Design the running part of a rail cart's wheel. It is live at 36 V, so it sits insulated on a steel hub.

The axle is 150 mm above the rail. The rail's head is 51 mm wide with 13 mm corners, centred under the wheel's middle plane, and 1435 mm lies between the two heads. Load is 43 kN at 20 m/min. Two sprung copper-graphite brushes rub on the tread, covering 19 mm either side of the middle plane.

The hub carries an insulating sleeve 139.95 mm across. Six M12 screws on a 200 mm circle pass through insulating bushes of 20 mm. Sleeve and bushes are 35.6 mm long and must not take the clamping force. Insulating washers, 238 mm across, lie on both sides; the hub's flange and its clamp ring are 226 mm. Bearing housings begin 67 mm from the middle plane on each side. The frame's steel seats, to which they are bolted, are wider and begin at 62 mm, beside the upper part of the rim. Our lathe takes 300 mm diameter. 240 a year.

The rail's flat is only 25 mm wide, so a 300 mm tread sees 43,000 / (300 x 25) = 5.7 N/mm². That calls for a hard surface: 42CrMo4, hardened, with bore, tread and flange ground. The blank is sand-cast to shape. With its flange it is 340 mm across, more than our lathe takes, so its round faces are milled.

The rim is 110 mm wide, 12 mm clear of each housing and 7 mm clear of the seats above them. The tread takes 84 mm and stays bare steel for the brushes. One flange, 20 mm high, runs inside the rail. It starts 3.5 mm from the head, leans 10 degrees and has a 5 mm root radius.

The web is 36 mm thick, 0.4 mm more than sleeve and bushes, so the screws clamp the rim. Its bore is 140 mm, with six 20 mm holes for the bushes. Recesses of 250 mm on both sides take the washers and keep the live rim 12 mm outside the hub's flange.

CAD program (CadQuery, mm):

```python
"""Wheel rim. z runs along the axle from the wheel's middle plane, outward positive."""

import math
import cadquery as cq

WHEEL_D, WHEEL_W = 300, 110
FLANGE_D, FLANGE_T, FLANGE_LEAN, FLANGE_ROOT = 340, 26, 10, 5  # the flanges leave 11 of side play in all
RIM_RECESS, RIM_BORE, RIM_WEB, RIM_EDGE = 250, 140, 36, 2
RIM_PCD, RIM_SCREWS = 200, 6  # a key reaches the screws past the housing
BUSH_D = 20
LEAD = 1  # lead-in chamfer

FLANGE_FACE = FLANGE_T - WHEEL_W / 2  # where the flange meets the tread
FLANGE_TIP = FLANGE_FACE - (FLANGE_D - WHEEL_D) / 2 * math.tan(math.radians(FLANGE_LEAN))

tread, tip, recess, bore, w, web, c = WHEEL_D / 2, FLANGE_D / 2, RIM_RECESS / 2, RIM_BORE / 2, WHEEL_W / 2, RIM_WEB / 2, RIM_EDGE

# Half the section, as (radius, z)
section = [
    (recess + c, -w), (tip - c, -w), (tip, c - w), (tip, FLANGE_TIP), (tread, FLANGE_FACE), (tread, w - c), (tread - c, w),
    (recess + c, w), (recess, w - c), (recess, web), (bore + LEAD, web), (bore, web - LEAD), (bore, LEAD - web), (bore + LEAD, -web),
    (recess, -web), (recess, c - w),
]
rounded = [(tip, FLANGE_TIP), (tread, FLANGE_FACE), (recess, web), (recess, -web)]

rim = (
    cq.Workplane("XZ")
    .polyline(section)
    .close()
    .revolve(360, (0, 0, 0), (0, 1, 0))
    .edges("%CIRCLE")
    .filter(lambda e: any(abs(e.radius() - r) < 0.01 and abs(e.Center().z - z) < 0.01 for r, z in rounded))
    .fillet(FLANGE_ROOT)
)

screw_holes = (
    cq.Workplane("XY", origin=(0, 0, -web))
    .polarArray(RIM_PCD / 2, 30, 360, RIM_SCREWS)
    .circle(BUSH_D / 2)
    .extrude(RIM_WEB)
)

result = rim.cut(screw_holes)
```
